This is the inner half of the upper shell of a toy robot's right foot. It covers the gearbox and is held by the sole below.

Heights are from the floor; lengths are from the ankle axis; the halves meet in the foot's middle plane.

- Sole: its opening has straight sides 25.15 mm from the seam and round ends centred 29 mm ahead and 15 mm behind. Under its rim, between 15.8 and 17.4 mm up at the seam and between 15.9 and 17.1 mm at the sides, there is room out to 27.9 mm; its upper outer corner is rounded to 1.35 mm.
- Gearbox: a tower 28 mm wide rises through the shoe, from 18.5 mm ahead (corners R7) to 15 mm behind (R4). A boss for a 2.3 x 8 screw faces inward, 15.7 mm from the seam, 2 mm behind and 30.3 mm up.
- Outer half: 2.5 mm sockets, 46.6 mm ahead and 32.9 mm up, and 34.2 mm behind and 30.6 mm up.
- Leg: it swings over the foot, and its side walls hang down to 33 mm, about 23 mm from the seam there and 20 mm at 35 mm up, towards front and rear. Between them stay under 36.8 mm, except more than 31 mm ahead, where 50 mm is free.

Children will drop and tug it.

The sole can hold the shoe all round, so one screw is enough. The half is an ABS moulding with a 1.1 mm wall, parted at the seam.

A flange runs round its foot, 27.5 mm from the centreline, 1.4 mm thick at toe and heel and thinned by its draft to 0.9 mm at the side. It lies under the sole's rim with 0.2 mm of play, 0.3 mm at the side. A tug on the shoe therefore pulls on the whole rim. A sharp upper edge would run 0.2 mm into the rounded corner under the rim at toe and heel, and the sole would not close freely. At the side it would clear that corner by only 0.02 mm, less than mouldings vary. The edge therefore has a chamfer, 0.6 mm at toe and heel and 0.3 mm at the side, where the flange is thinner. The corner then leaves it 0.1 mm at toe and heel, as the flat above does, and 0.2 mm at the side.

The toe is domed at 25 mm radius and ends in an upright tongue, 31.5 mm ahead. A solid tongue would be up to 4.9 mm thick where it stands above the dome, and would show sink marks and cool slowly; it is cored from the seam to a 1.1 mm wall. Behind it the shell is cut down to a flat deck at 36 mm, 0.8 mm under the leg's ankle bosses. The deck's opening leaves 0.3 mm round the tower.

A screw well reaches in to the gearbox boss and pulls the shoe onto it; its head is sunk on the inner side, where it shows least. Two 2.4 mm dowels, 3 mm long, enter the outer half's sockets and keep the visible seam level at toe and heel.

The part in FreeCAD (millimetres):

```python
"""Right inner shoe."""

import math
import FreeCAD as App
import Part
from FreeCAD import Vector

THIN = 1.1  # wall thickness
DRAFT = 0.7
SHUT_OFF = 3.5  # the draft of an edge past which a mould's halves shut on each other
LINE_W, LINE_DEEP = 0.6, 0.2  # panel lines
SCREW = (2.3, 8, 4.4, 1.9)
WELL_WALL, WELL_FLOOR = 1.0, 1.6
DOWEL_D, DOWEL_L = 2.4, 3
SHOE_R, SHOE_Z, TOE_Y, HEEL_Y, SHOE_TOP, TONGUE_Y = 25, 19, -29, 15, 36, -31.5
TONGUE_R, TONGUE_Z, TONGUE_T = 18.5, 30, 3.5
SHOE_SCREW, TOE_LINE = (2, 30.3), [(-32, 36.5), (-29.5, 28), (-23, 19)]
SHOE_DOWELS = [(-46.6, 32.9), (34.2, 30.6)]
SHOE_FOOT = 15.9
SOLE_R = 29
SOLE_Z = (3.5, 18.5)
BOX_X, BOX_ROOM, BOX_WALL = -6.7, 7.9, 1.1
TOWER_X = 14
TOWER_Y = (-18.5, 15)
TOWER_R = (7, 4)  # its corners: front, rear
ORIGIN, X, Y, Z = Vector(0, 0, 0), Vector(1, 0, 0), Vector(0, 1, 0), Vector(0, 0, 1)


def rounding(before, corner, after, radius):
    """The start, middle and end of the arc that rounds a corner."""
    a, b = (before - corner).normalize(), (after - corner).normalize()
    half = a.getAngle(b) / 2
    reach = radius / math.tan(half)
    middle = corner + (a + b).normalize() * (radius / math.sin(half) - radius)
    return [corner + a * reach, middle, corner + b * reach]


def outline(*corners):
    """A flat face through corners (x, y, z) or (x, y, z, radius)."""
    points = [Vector(*c[:3]) for c in corners]
    stops = []
    for i, corner in enumerate(corners):
        if len(corner) > 3:
            stops.append(rounding(points[i - 1], points[i], points[(i + 1) % len(points)], corner[3]))
        else:
            stops.append([points[i]])
    edges = []
    for before, stop in zip([stops[-1]] + stops[:-1], stops):
        edges.append(Part.LineSegment(before[-1], stop[0]).toShape())
        if len(stop) == 3:
            edges.append(Part.Arc(*stop).toShape())
    return Part.Face(Part.Wire(edges))


def taper(corners, root, tip, draft=DRAFT):
    """A drafted extrusion along x that has its full size at its root. Corners are (y, z, inward y, inward z)."""
    wires = []
    for x in (root, tip):
        by = abs(x - root) * math.tan(math.radians(draft))
        points = [Vector(x, y + way_y * by, z + way_z * by) for y, z, way_y, way_z in corners]
        wires.append(Part.makePolygon(points + points[:1]))
    return Part.makeLoft(wires, True, True)


def stroke(points, width=LINE_W, radius=10):
    """A flat face along a line through three points, whose corner is rounded by radius."""
    first, corner, last = points
    d1, d2 = (corner - first).normalize(), (last - corner).normalize()
    n1, n2 = X.cross(d1), X.cross(d2)
    line = [first] + rounding(first, corner, last, radius) + [last]
    normals = [n1, n1, (n1 + n2).normalize(), n2, n2]
    a = [p + n * (width / 2) for p, n in zip(line, normals)]
    b = [p - n * (width / 2) for p, n in zip(line, normals)]
    curves = [
        Part.LineSegment(a[0], a[1]),
        Part.Arc(a[1], a[2], a[3]),
        Part.LineSegment(a[3], a[4]),
        Part.Arc(a[4], last + d2 * (width / 2), b[4]),
        Part.LineSegment(b[4], b[3]),
        Part.Arc(b[3], b[2], b[1]),
        Part.LineSegment(b[1], b[0]),
        Part.Arc(b[0], first - d1 * (width / 2), a[0]),
    ]
    return Part.Face(Part.Wire([c.toShape() for c in curves]))


def dowel(at, root, skin):
    """A post up to the seam, with a dowel."""
    y, z = at
    r = DOWEL_D / 2 + 1
    post = Part.makeCone(r, r + root * math.tan(math.radians(0.6)), root, Vector(0, y, z), X)
    # the seam of its round face lies in the shoe's wall
    post = post.rotated(Vector(0, y, z), X, math.copysign(45, -y))
    lead = 0.3
    tip = Part.makeCone(DOWEL_D / 2 - lead, DOWEL_D / 2, lead, Vector(-DOWEL_L, y, z), X)
    peg = Part.makeCylinder(DOWEL_D / 2, DOWEL_L - lead + 1, Vector(lead - DOWEL_L, y, z), X)
    return post.common(skin).multiFuse([peg, tip])


def stadium(profile):
    """A profile in the XZ plane, run round the foot's outline."""
    end = profile.revolve(ORIGIN, Z, 180)
    heel = end.translated(Vector(0, HEEL_Y, 0))
    toe = end.rotated(ORIGIN, Z, 180).translated(Vector(0, TOE_Y, 0))
    flank = profile.extrude(Vector(0, HEEL_Y - TOE_Y, 0)).translated(Vector(0, TOE_Y, 0))
    return heel.multiFuse([toe, flank, flank.mirror(ORIGIN, X)]).removeSplitter()


def domed(radius, z0, z1, top):
    """The foot's outline from z0 to z1, its upper edge rounded."""
    return stadium(outline((0, 0, z0), (radius, 0, z0), (radius, 0, z1, top), (0, 0, z1)))


def shoe_body(wall=0.0):
    """Half the shoe, cut down to a deck behind its tongue."""
    r, y, z, start = SHOE_R - wall, TONGUE_Y - wall, SHOE_TOP - wall, -1 if wall else 0
    foot = SHOE_FOOT - wall
    keep = taper([(-70, foot, 1, 1), (60, foot, -1, 1), (60, z, -1, -1), (y, z, -1, -1), (y, 60, -1, -1), (-70, 60, 1, -1)], start, 30)
    solid = domed(r, SHOE_FOOT - 3, SHOE_Z + r, r - 0.6)
    tongue, front = TONGUE_R - wall, TONGUE_Y - TONGUE_T  # the room runs up into the tongue
    profile = outline(
        (0, y + 1, TONGUE_Z),
        (-tongue, y + 1, TONGUE_Z),
        (-tongue, front + 0.8 * wall, TONGUE_Z, 2 - wall),
        (0, front - 4.5 + wall, TONGUE_Z),
    )
    solid = solid.fuse(profile.revolve(Vector(0, 0, TONGUE_Z), Y, 360)).removeSplitter()
    return solid.common(keep)


def deck_opening(z, gap=0.3):
    # passes the tower; its straight ends lean away from it towards the seam
    ends = []
    for y, way, r in zip(TOWER_Y, (-1, 1), TOWER_R):
        y, straight = y + way * gap, TOWER_X - r - 0.5
        ends.append([
            (-1, y + way * (straight + 1) * math.tan(math.radians(SHUT_OFF)), z),
            (straight, y, z),
            (TOWER_X + gap, y, z, r + gap),
        ])
    return outline(*ends[0], *ends[1][::-1])


skin = shoe_body(THIN / 2)
shoe = shoe_body()

# flange; its chamfer clears the corner under the sole's rim
top = SOLE_Z[1] - THIN - 0.1
rim = SOLE_R - THIN - 0.4
flange = stadium(outline((0, 0, SHOE_FOOT), (rim, 0, SHOE_FOOT), (rim, 0, top - 0.6), (rim - 1, 0, top + 0.4), (0, 0, top + 0.4)))
flange = flange.common(taper([(-70, SHOE_FOOT, 1, 1), (70, SHOE_FOOT, -1, 1), (70, top, -1, -1), (-70, top, 1, -1)], 0, 30, 0.55))
shoe = shoe.fuse(flange).removeSplitter()

# panel line
line = stroke([Vector(15, y, z) for y, z in TOE_LINE]).extrude(Vector(15, 0, 0))
line = line.cut(domed(SHOE_R - LINE_DEEP, SHOE_FOOT, SHOE_Z + SHOE_R - LINE_DEEP, SHOE_R - 1))
shoe = shoe.cut(line)

# room and deck opening
shoe = shoe.cut(shoe_body(THIN))
shoe = shoe.cut(deck_opening(SHOE_TOP - 3).extrude(Vector(0, 0, 4)))

for at in SHOE_DOWELS:
    shoe = shoe.fuse(dowel(at, 15, skin))

# the tube that sinks a screw's head
mouth, foot = 27, BOX_ROOM + BOX_WALL - BOX_X + 0.05
floor = foot + WELL_FLOOR
lean = math.tan(math.radians(0.6))
r = SCREW[2] / 2 + 0.3
well = Part.makeCone(r + WELL_WALL, r + WELL_WALL + (mouth - foot) * lean, mouth - foot, Vector(foot, *SHOE_SCREW), X)
shoe = shoe.fuse(well.common(skin))
shoe = shoe.cut(Part.makeCone(r, r + (mouth - floor) * lean, mouth - floor, Vector(floor, *SHOE_SCREW), X))
shoe = shoe.cut(Part.makeCylinder(SCREW[0] / 2 + 0.15, WELL_FLOOR + 1, Vector(foot - 0.01, *SHOE_SCREW), X))

result = shoe.removeSplitter()
Part.show(result)
```
